The wrist fork of a lapping robot is open on two opposite faces, with a belt drive behind one and a loop of cables behind the other. One cover should fit both.

Datum: the fork's face and the wrist's bend axis. The face is 250 wide. It runs 441 back from the axis to a straight end, and closes round the axis in a half circle of radius 125. Its walls are 15 thick, 20 at the straight end. M5 threads lie 8 inside the edge: at 102, 204, 306 and 408 back on both sides, and five at 45° steps round the half circle. A rubber gasket, squeezed to 1.2, lies between.

The cable loop moves and needs 20 of free height above the face. Slurry splashes the outside constantly. Four covers a year.

Four covers a year don't justify a mould or a press tool, and the gasket wants a flat, stiff rim. I mill the cover from 6061-T6.

The brim follows the fork's outline and is 8 thick, to spread the load of 13 M5 screws over the gasket. Inside it, a raised box starts 16 from the edge, which leaves nearly 4 mm beside the screw heads. The cover is 30 high overall. A pocket 24 deep, plus the gasket, gives the cables 25 mm above the face.

The box's walls are 8 thick and its roof 6. An 8 mm bevel runs round the top and leaves about 4 mm at the corner. The straight end has no screws between its corners, 234 apart; the raised box stiffens the brim there. Corners at that end have a 12 mm radius outside.

CAD program (build123d, mm):

```python
"""Fork cover."""

import math
from functools import cache
from typing import NamedTuple
from build123d import *

UP, DOWN, AHEAD, BACK, LEFT, RIGHT = (Vector(v) for v in ((0, 0, 1), (0, 0, -1), (1, 0, 0), (-1, 0, 0), (0, 1, 0), (0, -1, 0)))
HERE = Location()
CUT = Mode.SUBTRACT
THREAD = {3: (0.5, 2.5, 3.4, 6.5, 5.5, 2.5), 4: (0.7, 3.3, 4.5, 8.2, 7, 3), 5: (0.8, 4.2, 5.5, 9.5, 8.5, 4), 6: (1, 5, 6.6, 11.5, 10, 5),
          8: (1.25, 6.8, 9, 15, 13, 6), 10: (1.5, 8.5, 11, 18, 16, 8), 12: (1.75, 10.2, 13.5, 21, 18, 10), 16: (2, 14, 17.5, 26, 24, 14),
          20: (2.5, 17.5, 22, 33, 30, 17)}
WASHER = {8: (8.4, 16, 1.6), 10: (10.5, 20, 2), 12: (13, 24, 2.5), 16: (17, 30, 3)}  # ISO 7089, 300 HV: bore, outside, thickness


def grid(xs, ys, zs):
    return [Vector(x, y, z) for x in xs for y in ys for z in zs]


def both(*values):
    return [s * v for v in values for s in (-1, 1)]


def ring(pcd, count, z=0, start=None):
    """A bolt circle about Z; it starts half a step from X unless told otherwise."""
    start = 180 / count if start is None else start
    return [Vector(pcd / 2, 0, z).rotate(Axis.Z, start + k * 360 / count) for k in range(count)]


def toward(point, way):
    return Plane(origin=point, z_dir=way).location


def turn(place, way):
    return (place * Pos(way)).position - place.position


class Bolts(NamedTuple):
    """A pattern of screws: their points on the joint face, and the way to their heads."""
    points: list
    way: Vector
    m: int
    length: int
    grip: float  # from the joint face to the heads
    sunk: float = 0  # depth of the counterbores
    button: bool = False
    washer: bool = False

    def at(self, place):
        return self._replace(points=[(place * Pos(p)).position for p in self.points], way=turn(place, self.way))

    def seats(self):
        return [toward(p, self.way) for p in self.points]

    @property
    def head(self):
        return self.grip + (WASHER[self.m][2] if self.washer else 0)

    @property
    def depth(self):
        return math.ceil(self.length - self.head + 1.5 * THREAD[self.m][0])


FOREARM = 1401
NECK_X = (722, 745, 948, 960)
FORK_X = NECK_X[3] - FOREARM
FORK_R = 125
MILL_R = 12
GASKET = 1.2
LID_BRIM = 8
LID_HIGH = 30
LID_BOLTS = Bolts(grid(range(-408, 0, 102), both(FORK_R - 8), [0]) + ring(2 * (FORK_R - 8), 8, 0, -90)[:5], UP, 5, 20, GASKET + LID_BRIM)


def rod(d, z0, z1, at=(HERE,), mode=Mode.ADD):
    with Locations(*[(Pos(a) if isinstance(a, Vector) else a) * Pos(0, 0, (z0 + z1) / 2) for a in at]):
        Cylinder(d / 2, abs(z1 - z0), mode=mode)


def bore(d, z0, z1, at=(HERE,)):
    rod(d, z0, z1, at, CUT)


def clearance(bolts, fitted=0):
    _, _, hole, sink, _, _ = THREAD[bolts.m]
    bore(fitted or hole, 0, bolts.grip, bolts.seats())
    if bolts.sunk:
        bore(WASHER[bolts.m][1] + 2 if bolts.washer else sink, bolts.grip, bolts.grip + bolts.sunk, bolts.seats())


def fork_plan(inset, z, root=None, corner=MILL_R):
    """The fork's outline seen along the bend axis."""
    r, x = FORK_R - inset, FORK_X + (inset if root is None else root)
    with BuildSketch(Plane.XY.offset(z)) as plan:
        with BuildLine():
            Polyline((0, r), (x, r), (x, -r), (0, -r))
            ThreePointArc((0, -r), (r, 0), (0, r))
        make_face()
        if corner:
            fillet(plan.vertices().group_by(Axis.X)[0], corner)
    return plan.sketch


LID_INSET, LID_BEVEL = 16, 8


@cache
def make_fork_cover():
    with BuildPart() as cover:
        extrude(fork_plan(LID_INSET, GASKET), amount=LID_HIGH, dir=UP)
        chamfer(cover.edges().group_by(Axis.Z)[-1], LID_BEVEL)
        extrude(fork_plan(0, GASKET), amount=LID_BRIM, dir=UP)
        extrude(fork_plan(LID_INSET + 8, GASKET), amount=LID_HIGH - 6, dir=UP, mode=CUT)
        clearance(LID_BOLTS)
    return cover.part


result = make_fork_cover()
```
